- Drives one rubber track of a brush-clearing machine; datum is the wheel's axis.
- Track: 72 mm pitch, 15 pitches to a turn. Its inner face runs at radius 164 and its belt is 28 mm thick. The drive holes are 42 mm long and 30 mm wide. Guide horns on both sides leave 32 mm between them.
- Hub: a 182 mm spigot, 6 mm long, and a flat face with ten M10 threads equally spaced on a 204 mm circle. Cap screws enter from the side away from the hub.
- Torque: 1,850 Nm at peak, in both directions.
- Runs open in grit, mud and stones, without lubrication.
- 80 a year, and replaceable without changing the hub.

Grit wears this part out, so it's a flat ring of 450 HB wear steel, laser-cut with its teeth and then drilled. The hub stays when the ring is changed.

At 25 mm thick it has 2.5 mm of room on each side in the drive holes, and 3.5 mm to the horns. The rim lies at radius 164 and carries the belt. Fifteen teeth rise 22 mm from it, so they stop 6 mm short of the belt's outer face. They are about 36 mm wide at the rim and taper toward the tip, which leaves some 3 mm at each end of a hole for entry and mud.

If one tooth takes the whole pull, 1,850 Nm / 0.172 m = 10.8 kN at half its height bends its root with only 22 MPa. Wear decides, not strength. The bore is 182.4 mm, and ten 11 mm holes take the screws, at 1.8 kN each.

The part in CadQuery (millimetres):

```python
"""Sprocket."""

import cadquery as cq

CLEAR = {3: 3.4, 4: 4.5, 5: 5.5, 6: 7, 8: 9, 10: 11, 12: 13.5, 16: 17.5}  # ISO 273
SPROCKET_TEETH = 15
WHEEL_R = 164
SPROCKET_T, SPROCKET_PILOT, SPROCKET_PCD = 25, 182, 204


tooth = (
    cq.Workplane("XY", origin=(0, 0, -SPROCKET_T / 2))
    .polyline([(WHEEL_R - 4, -19.5), (WHEEL_R + 22, -8.5), (WHEEL_R + 22, 8.5), (WHEEL_R - 4, 19.5)])
    .close()
    .extrude(SPROCKET_T)
    .edges("|Z and >X")
    .fillet(4)
)
sprocket = (
    cq.Workplane("XY", origin=(0, 0, -SPROCKET_T / 2))
    .circle(WHEEL_R)
    .circle((SPROCKET_PILOT + 0.4) / 2)
    .polarArray(SPROCKET_PCD / 2, 18, 360, 10)
    .circle(CLEAR[10] / 2)
    .extrude(SPROCKET_T)
)
for k in range(SPROCKET_TEETH):
    sprocket = sprocket.union(tooth.rotate((0, 0, 0), (0, 0, 1), 360 * k / SPROCKET_TEETH))

result = sprocket
```
